Five air lines are joined in a small box on the wrist of a therapy glove. This is its lower half, held on a 3 mm cloth wrap that must still curve round the wrist. Datum is the middle of its back, on the cloth, with x towards the fingers. The lines run along x at z = 9 mm and y = 0, ±10 and ±20, in soft 5 mm tube. Each has a joiner at x = -3 with a flange 7 mm across and 2 mm long, between 5 mm collars.

The hose leaves towards -x and gets tugged; the feed tubes leave towards +x and fan out. The upper half meets this one at z = 9 on a 38 × 66 mm outline. It has 4.4 mm posts at x = -10, y = ±26.4, for ST2.2 × 9.5 screws driven from the back, through a 6 mm hole in the wrap under each. We build 20,000 a year.

Tugs on the hose should end in the box and not in the air joints. Notches of 4.4 mm on the hose side pinch the 5 mm tubes. Behind them two cross ribs, 2.3 mm apart at the rim, trap each joiner's 2 mm flange. On the other side the notches are 7.5 mm, so the feed tubes can fan out.

The base is sewn on through two rows of seven 1.4 mm holes. Each row spans only 24 mm of the 66 mm width, so the cloth is free to curve away at both ends.

Screw heads sink into 4.5 mm bores and seat at z = 6.5. The bosses end in a collar 1 mm high that centres the upper half's posts. From that seat a 9.5 mm screw reaches 7 mm into the post.

It is injection moulded in ABS with a 1.6 mm wall. The mould parts at the rim, and the sides slope by 2.5 degrees.

The part in CadQuery (millimetres):

```python
"""Block base."""

import math
import cadquery as cq

DRAFT = 0.7
FLANGE_L = 2
COLLAR_D = 5
COLLAR_L = 1.5
BLOCK_L, BLOCK_W, BLOCK_H, BLOCK_BACK_R = 38, 66, 18, 2
OUTLET_PITCH, TUBE_Z = 10, BLOCK_H / 2
BLOCK_WALL, BLOCK_DRAFT, CRADLE_T, CRADLE_W, JOINER_X = 1.6, 2.5, 1, 50, -3
OUTLET_D, GRIP_D = 7.5, 4.4  # the feed tubes fan out freely; the hose is pinched where it leaves
SCREWS = [(-10, 26.4), (-10, -26.4)]  # ST2.2 x 9.5, next to the hose that they pinch; the cover fits one way
SEAM_ROWS, SEAM_HOLES, SEAM_PITCH, NEEDLE_D = (-13, 12), 7, 4, 1.4  # the base is sewn on along its middle only, so the cloth curves away round the wrist
SCREW_SEAT = 6.5
BOSS_D = 6.6
HEAD_BORE = 4.5
SHANK_BORE = 2.4
POST_D, REGISTER_H, BLOCK_EDGE = 4.4, 1, 0.8  # the cover's screw posts seat on the bosses of the base, inside a collar
LANES = [2, 1, 0, -1, -2]  # of the five air lines, little finger to thumb


def lean(length, draft=DRAFT):
    return abs(length) * math.tan(math.radians(draft))


def block_body(less=0):
    """The base's outside; less gives the room in it."""
    length, width, height = BLOCK_L - 2 * less, BLOCK_W - 2 * less, BLOCK_H / 2 - less
    inset = 2 * lean(height, BLOCK_DRAFT)
    body = (
        cq.Workplane("XY", origin=(0, 0, TUBE_Z))
        .rect(length, width)
        .workplane(offset=-height)
        .rect(length - inset, width - inset)
        .loft(combine=True)
        .faces("<Z")
        .edges("|X")
        .fillet(max(BLOCK_BACK_R - less, BLOCK_EDGE))
    )
    if not less:
        body = body.faces("<X or >X").edges("not >Z").fillet(BLOCK_EDGE)
    return body


def block_shell():
    """Wall, cradles of the joiners, screw bosses with a rib to the wall, and notches for the tubes."""
    spread = 2 * lean(TUBE_Z)  # the inner parts are wider at the floor than at the parting
    cradles = (
        cq.Workplane("XY", origin=(JOINER_X, 0, 0))
        .rarray(FLANGE_L + CRADLE_T + 0.3, 1, 2, 1)
        .rect(CRADLE_T + spread, CRADLE_W + spread)
        .extrude(TUBE_Z, taper=DRAFT)
    )
    bosses = (
        cq.Workplane("XY")
        .pushPoints(SCREWS)
        .circle((BOSS_D + spread) / 2)
        .extrude(TUBE_Z, taper=DRAFT)
    )
    ribs = (
        cq.Workplane("XY")
        .pushPoints([(x, y + math.copysign(BOSS_D / 2, y)) for x, y in SCREWS])
        .rect(CRADLE_T + spread, BOSS_D + spread)
        .extrude(TUBE_Z, taper=DRAFT)
    )
    inner = cradles.union(bosses).union(ribs).intersect(block_body(BLOCK_WALL / 2))

    shell = block_body().cut(block_body(BLOCK_WALL)).union(inner)
    for x, d, length in (
        (BLOCK_L / 2, OUTLET_D, 3 * BLOCK_WALL),
        (-BLOCK_L / 2, GRIP_D, 3 * BLOCK_WALL),
        (JOINER_X, COLLAR_D + 0.3, FLANGE_L + 2 * COLLAR_L + 1),
    ):
        tubes = (
            cq.Workplane("YZ", origin=(x, 0, TUBE_Z))
            .pushPoints([(lane * OUTLET_PITCH, 0) for lane in LANES])
            .circle(d / 2)
            .extrude(length / 2, both=True)
        )
        shell = shell.cut(tubes)
    return shell


def bore(d, start, end):
    """A drafted round at each screw, d across at z = start and narrower toward end."""
    pin = cq.Solid.makeCone(
        d / 2,
        d / 2 - lean(end - start),
        abs(end - start),
        cq.Vector(0, 0, start),
        cq.Vector(0, 0, end - start),
    )
    return cq.Workplane("XY").pushPoints(SCREWS).eachpoint(lambda loc: pin.moved(loc))


def head_bores():
    return bore(HEAD_BORE + 2 * lean(SCREW_SEAT), 0, SCREW_SEAT)


needle_holes = (
    cq.Workplane("XY")
    .pushPoints([(x, (i - (SEAM_HOLES - 1) / 2) * SEAM_PITCH) for x in SEAM_ROWS for i in range(SEAM_HOLES)])
    .circle(NEEDLE_D / 2)
    .extrude(BLOCK_WALL, both=True)
)

# clean=False keeps the collars' faces apart from those of the bosses below
base = (
    block_shell()
    .cut(head_bores())
    .cut(bore(SHANK_BORE + 0.1, TUBE_Z, SCREW_SEAT))
    .cut(needle_holes)
    .union(bore(BOSS_D, TUBE_Z, TUBE_Z + REGISTER_H), clean=False)
    .cut(bore(POST_D + 0.4, TUBE_Z + REGISTER_H, TUBE_Z), clean=False)
)

result = base
```
